Two cupboard doors meet in the middle of an opening, and each is held at its foot by a magnetic catch. This part carries both catches at the right height. The datum is the top of a wooden floor batten, 33 mm deep, at the rear face of the front frame and on the line where the doors meet.

- The strikes on the doors are centred 21 mm above the batten.
- The bought catches are 46 mm long, 15 mm deep and 13 mm high, with the magnet at mid-height. They are centred 34.5 mm to each side and 8 mm behind the frame.
- Each has two 2.9 x 16 mm screws at 39 mm centres, under a 3.5 mm flange.
- Each catch pulls forward with 15 N.
- Damp, with soil about.
- 3,000 a year.

Height is what matters here. The magnet sits 6.5 mm up in its catch and the strike is at 21 mm, so the block must be 14.5 mm high.

One spruce block for both catches keeps them in line and is easier to place than two small ones. It is 130 mm long, 7.5 mm past each catch, and 18 mm deep, which covers the catches' 15 mm.

Four 2 mm pilot holes lie 15 and 54 mm from the middle, 8 mm from the front face. The outer ones keep 11 mm of wood to the end, so the screws do not split it. The screws reach 12.5 mm deep and stay inside the block.

It is glued to the batten. Both catches together pull with 30 N at 21 mm, a moment of 630 Nmm, which puts less than 0.1 N/mm² on the 130 x 18 mm joint. The block is sawn, drilled and stained.

The part in CadQuery (millimetres):

```python
"""Lower catch block. Its origin is the middle of its top front edge, 14.5 mm above the batten."""

import cadquery as cq

BOTH = (-1, 1)  # left and right, front and rear, or bottom and top
W, T = 33, 20  # face and thickness of the frame stock
SMALL_PILOT = 2
PLANK_T = 10
DOOR_T = 18
DOOR_GAP = 3
STRIKE_T = 1.5
STRIKE_IN = 8
CATCH_D = 15
CATCH_H = 13
CATCH_PITCH = 39
POLE_OUT = 1
CATCH_X, CATCH_Y = W + DOOR_GAP / 2, DOOR_T + STRIKE_T + POLE_OUT + CATCH_D / 2
BLOCK_L, BLOCK_W = 130, 18  # one block carries each pair of catches
CATCH_RISE = DOOR_GAP + STRIKE_IN - CATCH_H / 2  # the blocks centre the magnets on the strikes, which bridge both poles

h = PLANK_T + CATCH_RISE

result = (
    cq.Workplane("XY")
    .box(BLOCK_L, BLOCK_W, h, centered=(True, False, False))
    .translate((0, 0, -h))
    .faces(">Z")
    .workplane(origin=(0, 0, 0))
    .pushPoints([(s * CATCH_X + e * CATCH_PITCH / 2, CATCH_Y - T) for s in BOTH for e in BOTH])
    .hole(SMALL_PILOT)
)
```
